A drone's rotor arm folds for transport. Opened, it must be locked to its fork by hand, without tools, and stay locked in vibration. Design the locking ring that slides on the arm. x is measured along the arm from the fold pin.

- Fork nose: external M50 × 1.5 thread from x = 9 to the end face at x = 24. The fork's body begins at x = 6.
- Arm socket: 48 mm across up to a shoulder at x = 38, which the ring must pull toward the fork; 44 mm across beyond it.
- A bolt head at x = 72 limits how far the ring draws back. Drawn back, it must free the fold at x = 24 and not slide about.
- Load at the joint: 99 N m of bending from the rotor's peak thrust.
- The ring on the fork's other arm leaves room for a radius of 35 mm.
- Wet or gloved hands, mud, spray.
- 1,600 a year.

The ring has to pull two faces together, so one end is threaded M50 × 1.5 and the other has an inward lip. The lip's 44.2 mm bore slides on the socket, and its face bears on the shoulder. Turning from 6061 tube makes both in line.

It is 36 mm long. Drawn back against the bolt head it ends at x = 36, clear of the fold. It then travels 26 mm to lock, the last 13 mm on the thread.

A groove of 46.5 mm in the lip holds a 44 × 1.5 mm O-ring. The socket squeezes this by 0.25 mm a side, and the friction holds the ring in both positions.

Twelve flutes, 1.5 mm deep, give grip. Under them the wall is 1.3 mm at the relief behind the thread. Taken as a plain tube of that wall, it sees 37 MPa at 99 N m, so 56 mm outside is enough.

The part in build123d (millimetres):

```python
"""Lock collar. z runs from the lip toward the fork."""

from math import cos, radians, sin
from build123d import *

NOSE_D = 50
COLLAR_D, COLLAR_BAND_D, COLLAR_L, COLLAR_LIP, COLLAR_THREAD, COLLAR_BORE = 56, 54, 36, 8, 14, 44.2
GLAND_D = 46.5
GLAND = (3, 5)
FLUTES, FLUTE_R, FLUTE_AT = 12, 5, 31.5


def boss(d, start, end, spots=((0, 0),), on=Plane.XY, mode=Mode.ADD):
    """Cylinders from start to end along the plane's normal."""
    with Locations(*[on.location * Pos(x, y, (start + end) / 2) for x, y in spots]):
        Cylinder(d / 2, abs(end - start), mode=mode)


def bore(d, start, end, spots=((0, 0),), on=Plane.XY):
    boss(d, start, end, spots, on, Mode.SUBTRACT)


def turned(profile, axis=Axis.Z, mode=Mode.ADD):
    """Revolves a closed list of (diameter, length) about X or Z."""
    with BuildSketch(Plane.XZ, mode=Mode.PRIVATE) as half:
        points = [(d / 2, at) if axis == Axis.Z else (at, d / 2) for d, at in profile]
        Polygon(*points, align=None)
    revolve(half.sketch, axis, mode=mode)


def circle_of(d, count, first=45):
    return [(d / 2 * cos(radians(first + 360 * k / count)), d / 2 * sin(radians(first + 360 * k / count))) for k in range(count)]


COLLAR_OUTSIDE = [(COLLAR_BAND_D - 1, 0), (COLLAR_BAND_D, 0.5), (COLLAR_BAND_D, COLLAR_LIP), (COLLAR_D, COLLAR_LIP + 1), (COLLAR_D, COLLAR_L - 1), (COLLAR_D - 2, COLLAR_L)]
COLLAR_RELIEF_D = NOSE_D + 0.4

thread = COLLAR_L - COLLAR_THREAD
with BuildPart() as collar:
    turned([*COLLAR_OUTSIDE, (NOSE_D, COLLAR_L), (NOSE_D, thread), (COLLAR_RELIEF_D, thread), (COLLAR_RELIEF_D, COLLAR_LIP), (COLLAR_BORE, COLLAR_LIP), (COLLAR_BORE, 0)])
    bore(GLAND_D, *GLAND)
    bore(2 * FLUTE_R, COLLAR_LIP - 1, COLLAR_L, circle_of(2 * FLUTE_AT, FLUTES, 0))

result = collar.part
```
